A six-rotor drone needs a closed body shell, IP55, with radio aerials working through its wall; 150 a year. A metal frame inside carries thrust, landing and battery loads; its parts go in by the hatch, the widest a floor plate 212 mm across. Positions are from the craft's centre at ground level, x forward. Six arm sockets, 43.4 mm across, enter 40 mm, and their 37.5 mm tails 57 mm, through ends 311 mm out, every 60° from 30°, at z = 502, each held by four M3 screws 15 mm in. Eight 9 mm bushes pass the underside, z = 348, at x = 72 and -88, y = ±22 and ±46. Masts with 15.6 mm spigots stand at x = 0, y = ±250, z = 530, and a tail fin at x = -222. Batteries, 208 x 183 mm in plan about x = 10, load from above; the hatch's M4 rivet nuts sit at (163, ±84) and (-120, ±80). Below are 12 mm fittings at x = 150, y = 0 and ±26, and a 6 mm drain at x = -40.

The shell carries little, must be tight and must let radio through, so I mould it hollow in PA6 by rotational moulding. That gives one piece without a glued joint, from a tool that 150 a year can pay for. The wall is 2.5 mm.

The inner skin forms freely, so every interface is cut from outside. The six stubs are 48 mm across and are bored to 44 mm for 42 mm. That leaves 2 mm of wall and a 0.3 mm glue gap round each socket, enough to align it in a jig. The stubs blend into the body with 8 mm fillets.

At the sides the body widens into a wing that carries the masts. The underside is flat where the bushes pass. The hatch opening, 304 x 216 mm with 22 mm corners, lets the batteries through, and the frame's floor plate with 2 mm to spare a side, and leaves a rim for the rivet nuts.

The part in CadQuery (millimetres):

```python
"""Hull."""

import math
import cadquery as cq

ARMS = (30, 90, 150, 210, 270, 330)  # the stubs' angles from x, in degrees
ARM_Z = 502
FLOOR_Z = 348
SIDES = (1, -1)
DIAGONALS = (45, 135, 225, 315)
BOND = 0.1  # room for glue, on the bush hole's diameter
CLEAR = {3: 3.4, 4: 4.5, 5: 5.5}
WALL = 2.5
STUB_D, STUB_ROOT, STUB_END, STUB_BLEND, STUB_BORE, STUB_BORE_L = 48, 180, 311, 8, 44, 42
LINES = [
    (366, 505, (2, 504.5), (3, 504), (4, 503.5), (4, 1), (4, 500.5), (3, 500), 499, 0),
    (366, 516, (8, 515), (15, 513), (18, 509), (19, 5), (18, 494), (12, 487), 485, 0),
    (341, 531, (16, 527), (38, 521), (46, 513), (48, 7), (46, 487), (28, 463), 455, 0),
    (300, 550, (26, 541), (70, 532), (82, 519), (85, 9), (82, 480), (44, 428), 412, 0),
    (252, 570, (34, 555), (101, 545), (115, 525), (118, 12), (115, 474), (58, 380), 364, 0),
    (202, 584, (40, 565), (123, 556), (137, 529), (156, 16), (134, 468), (74, 352), FLOOR_Z, 0),
    (145, 590, (44, 571), (137, 565), (150, 532), (190, 19), (146, 462), (102, FLOOR_Z), FLOOR_Z, 0),
    (85, 593, (46, 573), (142, 570), (155, 535), (226, 20), (150, 458), (118, FLOOR_Z), FLOOR_Z, 0),
    (38, 595, (46, 574), (144, 572), (156, 536), (264, 25), (151, 456), (121, FLOOR_Z), FLOOR_Z, 0),
    (2, 595, (46, 574), (144, 572), (156, 536), (280, 28), (151, 456), (121, FLOOR_Z), FLOOR_Z, 0),
    (-30, 594, (46, 573), (144, 571), (156, 536), (262, 25), (151, 456), (120, FLOOR_Z), FLOOR_Z, 0),
    (-46, 593, (46, 572), (144, 570), (155, 535), (192, 18), (150, 458), (119, FLOOR_Z), FLOOR_Z, 0),
    (-78, 590, (46, 568), (142, 568), (153, 533), (158, 15), (148, 462), (116, FLOOR_Z), FLOOR_Z, 0),
    (-135, 579, (46, 556), (131, 561), (145, 530), (146, 13), (141, 468), (102, FLOOR_Z), FLOOR_Z, 0),
    (-190, 567, (46, 541), (116, 552), (131, 526), (132, 12), (127, 474), (76, 362), FLOOR_Z, 0),
    (-235, 553, (44, 522), (98, 539), (113, 521), (114, 10), (109, 480), (62, 425), 410, 8),
    (-268, 538, (36, 514), (76, 526), (87, 515), (90, 9), (86, 487), (52, 468), 460, 14),
    (-293, 521, (18, 515), (36, 514), (42, 510), (44, 6), (42, 493), (28, 487), 485, 0),
    (-293, 505, (2, 504.5), (3, 504), (4, 503.5), (4, 1), (4, 500.5), (3, 500), 499, 0),
]
LOBE_SHARE = (0, 0, -0.3, 0.5, 0.9, 1, 1, 1, 1, 1, 1, 0.9, 0.5, 0.2, 0, 0)
KEEL = len(LOBE_SHARE) - 1
OPENING, OPENING_R = [(180, 43), (116, 108), (-87, 108), (-124, 51)], 22
THUMBSCREWS = [(x, side * y) for x, y in ((163, 84), (-120, 80)) for side in SIDES]
RIVET_NUT_HOLE = 6.1
FITTING_X, FITTING_D, FITTINGS_Y = 150, 12, {"Stop button": 0, "Payload socket": 26, "Vent": -26}
DRAIN_X, DRAIN_HOLE = -40, 6
MAST_Y = 250
WING_TOP = 530
MAST_HOLE = 16
FIN_X = -222
STUB_SCREW_AT = -15
GEAR_X = -8
LEG_X = 80
LEG_BOLTS = (22, 46)
BUSH_D = 9
LEG_TOPS = [GEAR_X + way * LEG_X for way in SIDES]


def mix(a, b, share):
    return a + (b - a) * share


def both_sides(half):
    return half + [(x, -y) for x, y in reversed(half) if y]


def radial(angle, radius, z):
    """A place on a round face about z, its own z pointing outward."""
    return cq.Location((0, 0, 0), (0, 0, 1), angle) * cq.Location((radius, 0, z), (0, 1, 0), 90)


def on_arm(angle, radius):
    return radial(angle, radius, ARM_Z)


def station(row):
    """The control points round one station of the lines, from the ridge over the left side."""
    x, ridge, valley, shoulder, above, (edge, half), below, bilge, keel, lobe = row
    points = [
        (0, ridge), (0.3 * valley[0], mix(ridge, valley[1], 0.2)), valley,
        (mix(valley[0], shoulder[0], 0.7), mix(valley[1], shoulder[1], 0.7) + 0.02 * shoulder[0]), shoulder, above,
        (max(edge - 35, mix(above[0], edge, 0.6)), mix(above[1], ARM_Z + half, 0.6)),
        (edge, ARM_Z + 0.85 * half), (edge, ARM_Z), (edge, ARM_Z - 0.85 * half),
        (max(edge - 35, mix(below[0], edge, 0.6)), mix(below[1], ARM_Z - half, 0.6)), below,
        (mix(below[0], bilge[0], 0.72), mix(below[1], bilge[1], 0.75)), (0.94 * bilge[0], bilge[1]), (0.5 * bilge[0], keel), (0, keel),
    ]
    left = [(x - lobe * share, y, z) for (y, z), share in zip(points, LOBE_SHARE)]
    return left + [(x, -y, z) for x, y, z in left[-2:0:-1]]


def control_net():
    net = [station(row) for row in LINES]
    beyond = lambda end, inner: [tuple(2 * a - b for a, b in zip(p, q)) for p, q in zip(end, inner)]
    return [beyond(net[0], net[1]), *net, beyond(net[-1], net[-2])]


NET = control_net()


def fair(u, v):
    """The faired hull at station u and girth v (0 on the ridge): a cubic B-spline of the lines."""
    weights = lambda t: ((1 - t) ** 3 / 6, (3 * t**3 - 6 * t**2 + 4) / 6, (-3 * t**3 + 3 * t**2 + 3 * t + 1) / 6, t**3 / 6)
    i, j = max(0, min(int(u), len(LINES) - 2)), math.floor(v)
    terms = [(a * b, NET[i + m][(j + n - 1) % (2 * KEEL)]) for m, a in enumerate(weights(u - i)) for n, b in enumerate(weights(v - j))]
    return cq.Vector(*(sum(w * p[k] for w, p in terms) for k in range(3)))


def outward(u, v):
    return (fair(u, v + 0.01) - fair(u, v - 0.01)).cross(fair(u + 0.01, v) - fair(u - 0.01, v)).normalized()


def hull_point(u, v, above):
    return fair(u, v) + outward(u, v) * above if above else fair(u, v)


def on_top(x, y):
    """The place on the hull's top over (x, y), its z along the outward normal."""
    u, v = 9.0, 0.0
    for _ in range(200):
        point = fair(u, v)
        u, v = u + (point.x - x) / 90, v - (point.y - y) / 70
    return cq.Location(cq.Plane(origin=fair(u, v), normal=outward(u, v)))


def hull_loft(depth):
    """All that lies inside the faired surface, or inside a surface at that depth under it."""
    last, girth, sections = len(LINES) - 1, [KEEL + k / 2 for k in range(4 * KEEL)], []
    for u in (k / 2 for k in range(2 * last + 1)):
        inset = {0: -depth, last: depth}.get(u)
        points = [hull_point(u, v, -depth) if inset is None else fair(u, v) + cq.Vector(inset, 0, 0) for v in girth]
        spline = cq.Edge.makeSpline(points, periodic=True, parameters=list(range(len(points) + 1)))
        sections.append(cq.Wire.assembleEdges([spline]))
    return cq.Solid.makeLoft(sections)


def hull_body(depth=0):
    """The same with the six stubs."""
    stub = cq.Solid.makeCylinder(STUB_D / 2 - depth, STUB_END - STUB_ROOT)
    stubs = cq.Workplane().newObject([stub.moved(on_arm(angle, STUB_ROOT)) for angle in ARMS])
    return (
        cq.Workplane(obj=hull_loft(depth))
        .union(stubs)
        .edges()
        .filter(lambda e: e.geomType() == "BSPLINE" and 100 < e.Length() < 250 and abs(e.Center().y) > 50)
        .fillet(STUB_BLEND + depth)
    )


def stub_screw_places():
    return [on_arm(angle, STUB_END) * radial(turn, STUB_D / 2, STUB_SCREW_AT) for angle in ARMS for turn in DIAGONALS]


def leg_bolt_places():
    return [(x, side * y) for x in LEG_TOPS for side in SIDES for y in LEG_BOLTS]


def hull_holes():
    """Place on the outer face and diameter of each drilled hole."""
    below = lambda x, y: cq.Location((x, y, FLOOR_Z), (1, 0, 0), 180)
    return [
        *[(place, CLEAR[3]) for place in stub_screw_places()],
        *[(on_top(x, y), RIVET_NUT_HOLE) for x, y in THUMBSCREWS],
        *[(cq.Location((0, side * MAST_Y, WING_TOP)), MAST_HOLE) for side in SIDES],
        (cq.Location(on_top(FIN_X, 0).toTuple()[0]), MAST_HOLE),
        *[(below(x, y), BUSH_D + BOND) for x, y in leg_bolt_places()],
        (below(DRAIN_X, 0), DRAIN_HOLE),
        *[(below(FITTING_X, y), FITTING_D + 0.3) for y in FITTINGS_Y.values()],
    ]


def is_stub_end(f):
    return f.geomType() == "PLANE" and abs(math.hypot(f.Center().x, f.Center().y) - STUB_END) < 0.01


skins = [f for depth in (0, WALL) for f in hull_body(depth).faces().vals() if not is_stub_end(f)]
outer, inner = [cq.Wire.makeCircle(r, cq.Vector(0, 0, 0), cq.Vector(0, 0, 1)) for r in (STUB_D / 2, STUB_D / 2 - WALL)]
rim = cq.Face.makeFromWires(outer, [inner])
rims = [rim.moved(on_arm(angle, STUB_END)) for angle in ARMS]

opening = (
    cq.Workplane("XY", origin=(0, 0, ARM_Z + 30))
    .polyline(both_sides(OPENING))
    .close()
    .extrude(80)
    .edges("|Z")
    .fillet(OPENING_R)
)
bore = (
    cq.Workplane("XZ")
    .polyline([(0, 1), (STUB_BORE / 2, 1), (STUB_BORE / 2, -STUB_BORE_L), (0, -STUB_BORE_L - 0.3 * STUB_BORE)])
    .close()
    .revolve(360, (0, 0, 0), (0, 1, 0))
    .val()
)
bores = cq.Workplane().newObject([bore.moved(on_arm(angle, STUB_END)) for angle in ARMS])
holes = cq.Workplane().newObject(
    [cq.Solid.makeCylinder(d / 2, 16, cq.Vector(0, 0, -10)).moved(place) for place, d in hull_holes()]
)

hull = (
    cq.Workplane(obj=cq.Solid.makeSolid(cq.Shell.makeShell(skins + rims)))
    .cut(opening)
    .cut(bores)
    .cut(holes)
)

result = hull
```
